Each levelling foot of the rack, an M10 × 1.5 stem, screws up into a piece that you are to design. It is fixed for good inside a folded 2 mm steel base, open below.

Origin on the foot's axis at the base's underside; x outward, y toward the rack's middle, z up. The base's walls have inner faces at y = -20 and y = 28, with some scatter from folding. Below z = 0 the space outward of x = 50 is taken.

A post fills y = -20 to -11 from x = 78 outward, and its side wall stands at x = 126. Outward of x = 102 a beam passes at z = 7. There the wall at y = 28 is only 7 high; it presses up on the beam and would welcome support.

Worst load: 3,050 N upward, with the rack on two feet. Left and right corners are mirror images. Indoors; 8,000 a year.

The stem needs thread and the walls need something stiff to weld to, so I use 6 mm S235, tapped right through. It ends 1 under the beam.

The plate spans 47.4 between the walls. It lies against the inner one and leaves 0.6 at the outer, where the weld bridges the scatter. Under 3,050 N the bending moment is 3,050 × 19.4 × 28 / 47.4 = 35,000 N·mm. Counting only 40 of its length, less the 10 hole, gives 180 mm³ and 194 MPa, below the 235 yield.

From x = 62 to 74 the outer edge steps in by 12, which clears the post by nearly 4. The narrow neck runs on to x = 120 along the low part of the inner wall and stiffens it where it presses on the beam.

Being flat and tapped through, the same plate turned over fits the other hand. A compound die blanks it; drilling, tapping and tumbling follow. It is coated with the base after welding.

CAD program (OpenSCAD, mm):

```openscad
// Foot plate. Tapped for a foot. It lies flush with a base bracket's flanges, clear of the beam, and is welded in the grooves of their bends.

$fn = 96;

T = 2;
CORNER_R = 3;
POST_Y = 300;
CASTOR_Y = 280;
HAT_W = 52;
HAT_OUT = CASTOR_Y - POST_Y - T;  // the walls' outer faces, from the line of the castors
HAT_IN = HAT_OUT + HAT_W;
FOOT_D = 10;
FOOT_PLATE_T = 6;
WELD_GAP = 0.6;
FOOT_PLATE_X = [-20, 120];  // from the foot
FOOT_PLATE_NECK = [62, 12];  // the neck (start, depth) passes the post and stiffens the seat
FOOT_PLATE_Y = [HAT_OUT + T + WELD_GAP, HAT_IN - T];  // it lies against the inner wall; the outer weld bridges the bends' scatter
NECK_Y = FOOT_PLATE_Y[0] + FOOT_PLATE_NECK[1];
FOOT_PLATE_OUTLINE = [
    [FOOT_PLATE_X[0], FOOT_PLATE_Y[0]],
    [FOOT_PLATE_NECK[0], FOOT_PLATE_Y[0]],
    [FOOT_PLATE_NECK[0] + FOOT_PLATE_NECK[1], NECK_Y],
    [FOOT_PLATE_X[1], NECK_Y],
    [FOOT_PLATE_X[1], FOOT_PLATE_Y[1]],
    [FOOT_PLATE_X[0], FOOT_PLATE_Y[1]],
];

// Rounds the outer and the inner corners of a 2D shape.
module rounded(r) {
    offset(r = r) offset(delta = -r)
        offset(r = -r) offset(delta = r)
            children();
}

module foot_plate() {
    linear_extrude(FOOT_PLATE_T)
        difference() {
            rounded(CORNER_R) polygon(FOOT_PLATE_OUTLINE);
            circle(d = FOOT_D);
        }
}

foot_plate();
```
